This shaft carries and drives the single traction wheel of a pallet truck, 120 a year, with 7.3 kN on the tyre and up to 394 N m when the brake bites. Along the axis from the tyre's middle, a 6205 bearing sits from -63.5 to -48.5, the wheel's 14 mm web (bore 55, five 11 mm holes on an 80 circle) from -7 to 7, a seal for a 40 mm shaft from 45 to 52, a 6207 from 53 to 70, and a gear with a 30 mm bore, an 8 mm key and a pitch radius of 83 from 91 to 127, its teeth centred at 101. The 6207 alone locates the shaft endways, the gear side runs in oil, and the wheel must come off over the 6205.

The wheel has to leave past the 52 mm outer ring of the 6205, so everything on that side stays under its 55 mm bore. The flange therefore stands on the gear side: 100 mm across, 14 thick, with five M10 threads that take screws through the wheel's web. A 54.97 mm spigot centres the wheel.

From there the shaft tapers from 46 to 31 mm toward the small bearing. On the other side it steps down through 40 for the seal and 35 for the 6207 to 30 for the gear, so each part slides on from its own end. A shoulder and a circlip groove trap the 6207; further grooves hold the 6205 and the gear.

Braking twists the 30 mm seat with 394,000 / (π x 30³ / 16) = 74 MPa before the keyseat's notch effect, which suits heat-treated 42CrMo4. It is turned with its flange from one bar, and the seats are ground. The gear's seat is 0.04 oversize for a shrink fit.

CAD program (FreeCAD, mm):

```python
"""Wheel shaft."""

import math
import FreeCAD as App
import Part
from FreeCAD import Vector

CIRCLIPS = {14: (13.4, 1, 3.5, 2.1), 20: (19, 1.2, 4, 2.6), 25: (23.9, 1.2, 4.4, 3), 30: (28.6, 1.5, 5, 3.5), 35: (33, 1.5, 5.6, 3.9)}  # DIN 471: groove, thickness, lug, back
PIN_END = 4.5  # past a circlip's seat
WHEEL_WEB, WHEEL_BORE, WHEEL_PCD, WHEEL_SCREWS, FLANGE_D, FLANGE_T = 14, 55, 80, 5, 100, 14  # the wheel is bolted to the shaft's flange and comes off over the 6205
LEG_GAP = 46
GEAR_LEG_T = 24
PLAIN_LEG_T = 20
SPLIT = LEG_GAP + GEAR_LEG_T  # the gear cover's joint face
SLOW_Y, SLOW_HUB = 91, 36
B6205, B6207 = (25, 52, 15), (35, 72, 17)
SLOW_SEAT = 30
SLOW_GRIP = 0.04
KEYS = {14: (5, 5, 3, 2.3), 20: (6, 6, 3.5, 2.8), 25: (8, 7, 4, 3.3), 30: (8, 7, 4, 3.3)}  # DIN 6885: width, height, depth in shaft and hub
SLOW_KEY_L = 32


def turned(outside, inside=()):
    """The half section of a round piece from (diameter, z) points, both lists with z rising."""
    back = list(inside) or [(0, outside[0][1]), (0, outside[-1][1])]
    points = [Vector(d / 2, 0, z) for d, z in [*outside, *back[::-1]]]
    return Part.Face(Part.makePolygon(points + points[:1]))


def barrel(d, low, high, edge=1):
    """Points of a cylinder with both ends chamfered; a negative edge opens a bore."""
    return [(d - 2 * edge, low), (d, low + abs(edge)), (d, high - abs(edge)), (d - 2 * edge, high)]


def groove(d, z, way):
    """A circlip's groove, DIN 471, from z that way: its diameter, low and high."""
    return (CIRCLIPS[d][0], *sorted((z, z + way * (CIRCLIPS[d][1] + 0.1))))


def keyseat(d, z, length):
    """The floor of a shaft's keyseat on +x, DIN 6885."""
    x, r = d / 2 - KEYS[d][2], KEYS[d][0] / 2
    low, high = z - length / 2 + r, z + length / 2 - r
    return Part.Face(Part.Wire([
        Part.LineSegment(Vector(x, r, low), Vector(x, r, high)).toShape(),
        Part.Arc(Vector(x, r, high), Vector(x, 0, high + r), Vector(x, -r, high)).toShape(),
        Part.LineSegment(Vector(x, -r, high), Vector(x, -r, low)).toShape(),
        Part.Arc(Vector(x, -r, low), Vector(x, 0, low - r), Vector(x, r, low)).toShape(),
    ]))


SEAL_D = 40  # shaft diameter

SHAFT_LOW, SHAFT_HIGH = -LEG_GAP - (PLAIN_LEG_T + B6205[2]) / 2, SLOW_Y + SLOW_HUB
FLANGE_Y, SHOULDER_Y = WHEEL_WEB / 2, SPLIT - B6207[2]
SEAT = 0.01  # bearing seats are k5

outside = [
    *barrel(B6205[0] + SEAT, SHAFT_LOW - PIN_END, 0)[:2],
    (B6205[0] + SEAT, SHAFT_LOW + B6205[2]),
    (31, SHAFT_LOW + B6205[2]),
    (46, -FLANGE_Y),
    *barrel(WHEEL_BORE - 0.03, -FLANGE_Y, 0)[:2],
    (WHEEL_BORE - 0.03, FLANGE_Y),
    *barrel(FLANGE_D, FLANGE_Y, FLANGE_Y + FLANGE_T, 0.5),
    (SEAL_D + 8, FLANGE_Y + FLANGE_T),
    (SEAL_D + 2, FLANGE_Y + FLANGE_T + 6),
    (SEAL_D, FLANGE_Y + FLANGE_T + 6),
    (SEAL_D, SHOULDER_Y - 1),
    (SEAL_D - 0.6, SHOULDER_Y),
    (B6207[0] + SEAT, SHOULDER_Y),
    (B6207[0] + SEAT, SPLIT),
    (B6207[0] - 0.1, SPLIT + CIRCLIPS[35][1]),
    *barrel(B6207[0] - 0.1, 0, SLOW_Y, 0.5)[2:],
    (SLOW_SEAT + SLOW_GRIP, SLOW_Y),
    *barrel(SLOW_SEAT + SLOW_GRIP, 0, SHAFT_HIGH + PIN_END)[2:],
]
grooves = [groove(B6205[0], SHAFT_LOW, -1), groove(B6207[0], SPLIT, 1), groove(SLOW_SEAT, SHAFT_HIGH, 1)]

shaft = turned(outside).revolve(Vector(0, 0, 0), Vector(0, 0, 1), 360)
for d, low, high in grooves:
    ring = turned([(d + 8, low), (d + 8, high)], [(d, low), (d, high)])
    shaft = shaft.cut(ring.revolve(Vector(0, 0, 0), Vector(0, 0, 1), 360))

key = keyseat(SLOW_SEAT, SLOW_Y + SLOW_HUB / 2, SLOW_KEY_L)
shaft = shaft.cut(key.extrude(Vector(KEYS[SLOW_SEAT][1], 0, 0)))

for i in range(WHEEL_SCREWS):
    angle = 2 * math.pi * i / WHEEL_SCREWS
    foot = Vector(WHEEL_PCD / 2 * math.cos(angle), WHEEL_PCD / 2 * math.sin(angle), FLANGE_Y - 1)
    shaft = shaft.cut(Part.makeCylinder(5, FLANGE_T + 2, foot))  # M10

result = shaft
Part.show(result)
```
